This single-use piece holds 96 liquid samples in V-bottomed wells for pipetting, sealing, spinning and freezing. 500,000 are needed a year, at low cost.

Positions are from the centre of the underside, in mm.

- Nest: footprint 127.76 × 85.48; flange 2.41 high, at least 1.27 wide.
- Pipette head: 12 × 8 wells at 9 pitch, A1 at (−49.5, +31.5).
- Mat: round plugs 3 deep, for mouths of 6.8 to 7.2.
- Foil or film: seals each mouth separately, in one plane within 0.2.
- Like plate: stacks on a filmed one without sliding or touching the film.
- Fill: 0.8 mL a well, also frozen under the mat.
- Height: 37 at most.
- Spin: 2.9 kN from fill and plate together, on a flat carrier.
- Jaws: 20 N across the long sides.
- Orientation visible from above.
- −80 to 121 °C; water, ethanol, DMSO, mild acids.

Autoclaving and DMSO together point to polypropylene, and the volume pays for an injection mould with a straight draw.

Frozen, 0.8 mL takes 0.87 mL. A 7.1 mm bore, 29.9 mm deep with a 120° cone, leaves 0.94 mL under the plug. Tube walls are 0.7 mm, drafted 0.5° inside and out.

Held only at its edge, a 1.2 mm deck could not carry 2.9 kN. Webs run down to 3.3 mm above the bench along all columns and the four middle rows, so deck and cones work as one deep grid. Ribs pass the load to the skirt and a 2 mm foot, and stiffen the long walls against the jaws.

Each mouth has a rim 0.8 mm high with a 0.43 mm land, which concentrates the sealing force. The foot drops 1.2 mm over the plate below. Twelve tails land on its deck and keep the well tips 0.4 mm above its rims. One skirt corner is cut above the flange to show orientation, leaving the footprint whole.

The model, in build123d:

```python
"""Plate."""

from math import radians, sin, tan
from build123d import *

LENGTH, WIDTH, CORNER_R = 127.76, 85.48, 3.18  # ANSI/SLAS 1 footprint
FLANGE_H = 2.41  # ANSI/SLAS 3 short flange
COLUMNS, ROWS, PITCH = 12, 8, 9  # ANSI/SLAS 4: centred, so A1 lies 14.38 and 11.24 from the edges
HEIGHT = 33  # over the sealing rims
FLANGE_W = 1.75  # ANSI/SLAS 3 asks for 1.27 or more
SKIRT_R, EDGE_R, ROOT_R = 1.3, 0.4, 0.3
WALL = 1.2
FOOT_W = 2  # reaches in under the skirt, to bear it in a spin, and drops over the deck of a plate below with 0.2 of play
DRAFT, SKIRT_DRAFT, FLANGE_DRAFT, RIM_DRAFT = 0.5, 1, 2, 5
CUT, LEDGE_Z = 6.3, 20  # orientation corner beside H1
BORE = 7.1  # takes the plug of a round-well mat; a 1.0 mL well holds 1.06 mL to the brim, and 0.8 mL in use under a seal
WELL_WALL = 0.7
RIM_D, RIM_H = 8.6, 0.8
LEAD_H, LEAD_W = 0.5, 0.25
CONE = 120  # included angle of the V-bottom
TIP_CLEAR = 0.4  # of the well tips over the rims and film of a plate below
TIP_R = 1  # inside the cone's tip
RIB_T, RIB_Z = 1.3, 6  # thickness at the deck, and lower edge
WEB_Z = 17  # lower edge of the webs along the outer rows
TIE_Z, TIE_ROWS = 3.3, (3, 4, 5, 6)  # along the columns and these rows the webs tie the cones together against a spin
TAIL_COLUMNS, TAIL_ROWS = (2, 5, 8, 11), (3, 6)  # ribs that run on down as stacking stops
COLUMN_TAIL, ROW_TAIL = (2.5, 1), (5, 1.2)  # width at the rib and at the foot
TAIL_R = 1.5
MARK_DEPTH = 0.1  # of the pin seats and the panel
PIN_D, PIN_Y = 2.5, 38  # push-off pins in the deck's margin
PANEL_L, PANEL_W, PANEL_X = 17, 3.5, 58.5  # blank panel for the maker's mark
GATE_BLOCK = 4  # each gate feeds a block of 4 x 4 wells from its middle
PAD_D, PAD_H = 1.7, 0.75  # gate pads between the wells: the feed is shut off at rim height, not at the deck
DECK_Z = HEIGHT - RIM_H
STEP_Z = FLANGE_H - WALL  # the step and the tails stand on the deck of a plate below, open or filmed
TIP_Z = STEP_Z + RIM_H + TIP_CLEAR
SKIRT_L, SKIRT_W = LENGTH - 2 * FLANGE_W, WIDTH - 2 * FLANGE_W
GATES = GridLocations(GATE_BLOCK * PITCH, GATE_BLOCK * PITCH, COLUMNS // GATE_BLOCK, ROWS // GATE_BLOCK).locations
PUSH_PINS = GridLocations(2 * PITCH, 2 * PIN_Y, COLUMNS // 2, 2).locations


def slope(angle):
    return tan(radians(angle))


def body(inset, foot):
    """Flange, skirt and deck as a solid; inset by a wall and the foot, it is the room inside them."""
    step, deck, corner = FLANGE_H - inset, DECK_Z - inset, SKIRT_R - inset / 2
    with BuildPart() as block:
        with BuildSketch(Plane.XY.offset(step)):
            RectangleRounded(SKIRT_L - 2 * inset, SKIRT_W - 2 * inset, corner)
        extrude(amount=deck - step, taper=SKIRT_DRAFT)
        with BuildSketch(Plane.XY.offset(deck)):
            with Locations(Location(((CUT - SKIRT_L) / 2, (CUT - SKIRT_W) / 2), 45) * Pos(inset, 0)):
                Rectangle(CUT, 2 * CUT, align=(Align.MAX, Align.CENTER))
        extrude(amount=LEDGE_Z - DECK_Z, taper=SKIRT_DRAFT, mode=Mode.SUBTRACT)
        with BuildSketch():
            RectangleRounded(LENGTH - 2 * foot, WIDTH - 2 * foot, corner if foot else CORNER_R)
        extrude(amount=step, taper=FLANGE_DRAFT)
        _, flange, *_, top = block.faces().filter_by(Plane.XY).sort_by(Axis.Z)
        if inset:
            fillet(flange.outer_wire().edges(), ROOT_R)
        else:
            fillet(flange.outer_wire().edges() + top.edges(), EDGE_R)
            fillet(flange.inner_wires()[0].edges(), ROOT_R)
    return block.part


def well(wall, top):
    """A well's inside (wall 0) or its outside: a drafted tube that ends in a round-tipped cone."""
    mouth = BORE / 2 + wall
    apex = TIP_Z + WELL_WALL + TIP_R - (TIP_R + wall) / sin(radians(CONE / 2))
    shoulder_r = (mouth - (HEIGHT - apex) * slope(DRAFT)) / (1 - slope(DRAFT) / slope(CONE / 2))
    shoulder_z = apex + shoulder_r / slope(CONE / 2)
    top_r = mouth - (HEIGHT - top) * slope(DRAFT)
    with BuildPart() as tube:  # no blend between tube and cone
        with BuildSketch(Plane.XZ) as section:
            Polygon((0, apex), (shoulder_r, shoulder_z), (top_r, top), (-top_r, top), (-shoulder_r, shoulder_z), align=None)
            fillet(section.vertices().sort_by(Axis.Y)[0], TIP_R + wall)
            split(bisect_by=Plane.YZ)
        revolve(axis=Axis.Z)
    return tube.part


def rim():
    """A flat-topped ring that foil or film seals on."""
    with BuildPart() as ring:
        with BuildSketch(Plane.XZ):
            Polygon((RIM_D / 2, DECK_Z), (RIM_D / 2 - RIM_H * slope(RIM_DRAFT), HEIGHT), (BORE / 2 + LEAD_W, HEIGHT),
                    (BORE / 2 - LEAD_H * slope(DRAFT), HEIGHT - LEAD_H), (BORE / 2 - RIM_H * slope(DRAFT), DECK_Z), align=None)
        revolve(axis=Axis.Z)
    return ring.part


def rib(span, wells, web_z, tail):
    """A blade along x through a line of wells: a rib at the skirt, a web between the wells."""
    top, inside, end = DECK_Z - WALL, span / 2 - WALL, span / 2 - 0.6 * WALL
    last = (wells - 1) * PITCH / 2
    foot = [(inside - tail[0], RIB_Z), (inside - tail[1], STEP_Z), (end, STEP_Z)] if tail else [(end, RIB_Z)]
    with BuildPart() as blade:
        with BuildSketch(Plane.XZ) as outline:
            Polygon((0, top), (0, web_z), (last, web_z), (last, RIB_Z), *foot, (end, top), align=None)
            if tail:
                fillet(outline.vertices().sort_by_distance(foot[0])[0], TAIL_R)
            mirror(about=Plane.YZ)
        extrude(amount=RIB_T, both=True)
        with BuildSketch(Plane.YZ.shift_origin((0, 0, top))):
            Trapezoid(RIB_T, top, 90 - DRAFT, rotation=180, align=(Align.CENTER, Align.MIN))
        extrude(amount=span, both=True, mode=Mode.INTERSECT)
    return blade.part


with BuildPart() as plate:
    add(body(0, 0))
    add(body(WALL, FOOT_W), mode=Mode.SUBTRACT)
    # Pin seats and panel on the deck
    with BuildSketch(Plane.XY.offset(DECK_Z)):
        with Locations(PUSH_PINS):
            Circle(PIN_D / 2)
        with Locations((PANEL_X, 0)):
            Rectangle(PANEL_W, PANEL_L)
    extrude(amount=-MARK_DEPTH, mode=Mode.SUBTRACT)
    # Gate pads
    with BuildSketch(Plane.XY.offset(DECK_Z)):
        with Locations(GATES):
            Circle(PAD_D / 2)
    extrude(amount=PAD_H, taper=RIM_DRAFT)
    # Ribs, webs and stacking tails
    for column, place in enumerate(GridLocations(PITCH, 0, COLUMNS, 1), 1):
        add(place * Rot(Z=90) * rib(SKIRT_W, ROWS, TIE_Z, COLUMN_TAIL if column in TAIL_COLUMNS else None))
    for row, place in enumerate(GridLocations(0, PITCH, 1, ROWS), 1):
        add(place * rib(SKIRT_L, COLUMNS, TIE_Z if row in TIE_ROWS else WEB_Z, ROW_TAIL if row in TAIL_ROWS else None))
    # Wells
    tube, bore, ring = well(WELL_WALL, DECK_Z - WALL), well(0, DECK_Z), rim()
    with GridLocations(PITCH, PITCH, COLUMNS, ROWS):
        add(tube)
        add(bore, mode=Mode.SUBTRACT)
        add(ring)

result = plate.part
```
